Both handles of a crimping tool get this grip, so we need 40,000 a year. Datum: handle rivet axis, x toward the hand's end, y away from the other handle.

The steel shank is a channel, 12.8 mm wide, open toward the other handle. Its round back lies at y 24.5. Its free edges rise from y 7 at x 35 by 2.5° as far as x 115, then to y 17 at its end, x 161. From x 90 the sides and the back taper 0.55°, which brings the back to y 23.8 at the end. Three saw teeth, 0.6 mm high, start at x 75, 88 and 101, steep side forward.

A soft pad is moulded on later. It needs a recess 1 mm deep over the back, from about x 82 to 142, down to y 19.

When shut, the handle lies 1.5° off the centre line, and the fingers need 15 mm between the grips beside the pads. The hand squeezes with up to 500 N and must not slide toward the jaws. Salt water gets in; −10 to 60 °C.

To stay on a wet handle at 60 °C, the grip relies on shape as well as stretch. It is firm thermoplastic rubber, 90 Shore A, injection moulded over one long side core.

The bore is 0.1 mm a side smaller than the shank at the mouth and tapers 0.55° from there, which also lets the core draw out. Pockets in the bore take the three saw teeth.

Outside it is 16.5 mm wide, which leaves walls of 2 to 3 mm at the sides. The side toward the other grip stays near the shank's edges. That leaves about 18 mm between the grips at the pad's front, and more toward the ends.

A thumb stop 3.5 mm high, at x 60 to 73, keeps the hand from sliding forward. The mouth is slanted and has a raised bead round it. At the closed end, a 2.5 mm hole drains the channel, and its pin steadies the core in the mould.

CAD program (CadQuery, mm):

```python
"""Grip."""

from math import cos, radians, sin, tan
import cadquery as cq

THROUGH = 40  # past the side of any piece
TAIL_T = 8
SHEET, CHANNEL_R = 2.28, TAIL_T / 2 + 0.12  # 13 gauge; once painted, the channel leaves the jaw's tail, TAIL_T thick, 0.2 of play
BACK_Y = 24.5
BEND_Y = BACK_Y - SHEET - CHANNEL_R
TAPER, HANDLE_END = 0.55, 161  # the shank's end shares the draft of the grip's bore
EDGE_X, EDGE_Y, EDGE_RISE, KNEE_X = 35, 7, 2.5, 115  # the shank's free edges rise by so many degrees as far as a knee
BARB_XS, BARB = (75, 88, 101), [(0, 0, 1.2), (0.8, -0.6, 1.2), (8, 0, 1.2)]  # saw teeth that keep the grip on
EDGE = [(EDGE_X, 0, 0), *[(x + dx, dy, r) for x in BARB_XS for dx, dy, r in BARB], (KNEE_X, 0, 40)]
SHANK = [*[(x, EDGE_Y + (x - EDGE_X) * tan(radians(EDGE_RISE)) + dy, r) for x, dy, r in EDGE],
         (HANDLE_END, 17, 0), (HANDLE_END, 26, 0), (EDGE_X, 26, 0)]
GRIP_BACK, GRIP_BACK_R, GRIP_DRAFT = 26.5, 6.3, 3
GRIP_W, GRIP_TIGHT = 16.5, 0.1  # width, and how far the handle stretches the mouth a side
GRIP_END, TIP_R = 167, 6
DRAIN_D, DRAIN_Y = 2.5, 20  # lets water out of the channel through the tip
GRIP_ROWS = [(50, 6, 3.5), (73, 6.5, 3.5), (96, 7.5, 3.5), (119, 8.5, 4), (143, 11, 5),
             (GRIP_END, 13.5, GRIP_BACK_R)]  # x, and y and corner radius of the side toward the other grip
LIP_X, LIP_SLANT, LIP_R = 51, 37, 0.8
BEAD_W, BEAD_H = 1.8, 0.4  # round the mouth
LIP_PLANE = cq.Plane(origin=(LIP_X, GRIP_BACK, 0), xDir=(0, 0, 1),
                     normal=(cos(radians(LIP_SLANT)), sin(radians(LIP_SLANT)), 0))
THUMB_X, THUMB_L, THUMB_TOP, THUMB_W, THUMB_R = 66.5, 13, 30, 16, 3
PAD_OUTLINE = [(80.5, 28, 0), (86, 23, 6), (87.5, 19.5, 0.5), (138.5, 19, 2), (142.5, 28, 0)]
PAD_PROUD, PAD_SUNK = 0.3, 1


def rounded(workplane, corners):
    """A closed outline on a workplane, from the x, y and radius of its corners."""
    points = [cq.Vector(x, y, 0) for x, y, _ in corners]
    for i, (_, _, r) in enumerate(corners):
        point = points[i]
        back = (points[i - 1] - point).normalized()
        ahead = (points[(i + 1) % len(points)] - point).normalized()
        half = back.getAngle(ahead) / 2
        start = point + back * (r / tan(half))
        end = point + ahead * (r / tan(half))
        workplane = workplane.lineTo(start.x, start.y) if i else workplane.moveTo(start.x, start.y)
        if r:
            middle = point + (back + ahead).normalized() * (r / sin(half) - r)
            workplane = workplane.threePointArc((middle.x, middle.y), (end.x, end.y))
    return workplane.close()


def grip_section(x=0, belly=0, belly_r=0, grow=0):
    """Across the grip (y, z), drafted both ways from the parting line."""
    back, half = GRIP_BACK + grow, GRIP_W / 2 + grow
    lean = half * tan(radians(GRIP_DRAFT))
    return rounded(cq.Workplane("YZ", origin=(x, 0, 0)),
                   [(back, 0, 0), (back - lean, half, GRIP_BACK_R + grow), (belly + lean, half, belly_r),
                    (belly, 0, 0), (belly + lean, -half, belly_r), (back - lean, -half, GRIP_BACK_R + grow)])


def grip_body():
    """The grip's outside, with its round end, beaded slanted mouth and thumb stop."""
    x, belly, belly_r = GRIP_ROWS[1]
    bead = (
        grip_section(x, belly - 1.5 * BEAD_H, belly_r + BEAD_H, BEAD_H)
        .extrude(-THROUGH)
        .intersect(cq.Workplane(LIP_PLANE).rect(2 * THROUGH, 2 * THROUGH).extrude(BEAD_W))
        .faces(cq.selectors.ParallelDirSelector(LIP_PLANE.zDir)).edges().fillet(LIP_R)
    )
    stop = (
        cq.Workplane("XY", origin=(THUMB_X, THUMB_TOP - THUMB_L / 2, 0))
        .sketch().rect(THUMB_L, THUMB_L).vertices().fillet(THUMB_R).finalize()
        .extrude(THUMB_W / 2, taper=GRIP_DRAFT)
        .faces(">Z").edges().fillet(THUMB_R - 0.5)
        .mirror("XY", union=True)
    )
    upper = cq.Workplane("XY").box(3 * GRIP_END, 4 * THROUGH, THROUGH, centered=(True, True, False))
    below_lip = (
        cq.Workplane(LIP_PLANE).workplane(offset=BEAD_W / 2)
        .rect(2 * THROUGH, 2 * THROUGH).extrude(-THROUGH)
    )
    loft = cq.Solid.makeLoft([grip_section(*row).val() for row in GRIP_ROWS])
    return (
        cq.Workplane(obj=loft)
        .intersect(upper)
        .faces(">X").edges("not <Z").fillet(TIP_R)
        .mirror("XY", union=True)
        .cut(below_lip)
        .union(bead)
        .union(stop)
    )


def grip_bore(tight=GRIP_TIGHT):
    """Drawn free: smaller than the shank and drafted from the mouth on, with a pocket for each saw tooth."""
    radius = CHANNEL_R + SHEET - tight
    shank = rounded(cq.Workplane("XY", origin=(0, tight, 0)), SHANK).extrude(THROUGH, both=True)
    return (
        cq.Workplane("YZ", origin=(LIP_X, 0, 0))
        .moveTo(0, -radius)
        .lineTo(BEND_Y, -radius)
        .threePointArc((BEND_Y + radius, 0), (BEND_Y, radius))
        .lineTo(0, radius)
        .close()
        .extrude(GRIP_END - LIP_X, taper=TAPER)
        .intersect(shank)
    )


def grip_drain():
    return cq.Workplane("YZ", origin=(HANDLE_END, DRAIN_Y, 0)).circle(DRAIN_D / 2).extrude(2 * TIP_R)


def pad_skin():
    """The space that the soft pad takes up: PAD_SUNK into the grip, and PAD_PROUD above it."""
    return (
        grip_section(grow=PAD_PROUD).extrude(GRIP_END)
        .intersect(rounded(cq.Workplane("XY"), PAD_OUTLINE).extrude(THROUGH, both=True))
        .cut(grip_section(grow=-PAD_SUNK).extrude(GRIP_END))
    )


result = grip_body().cut(grip_bore()).cut(grip_drain()).cut(pad_skin())
```
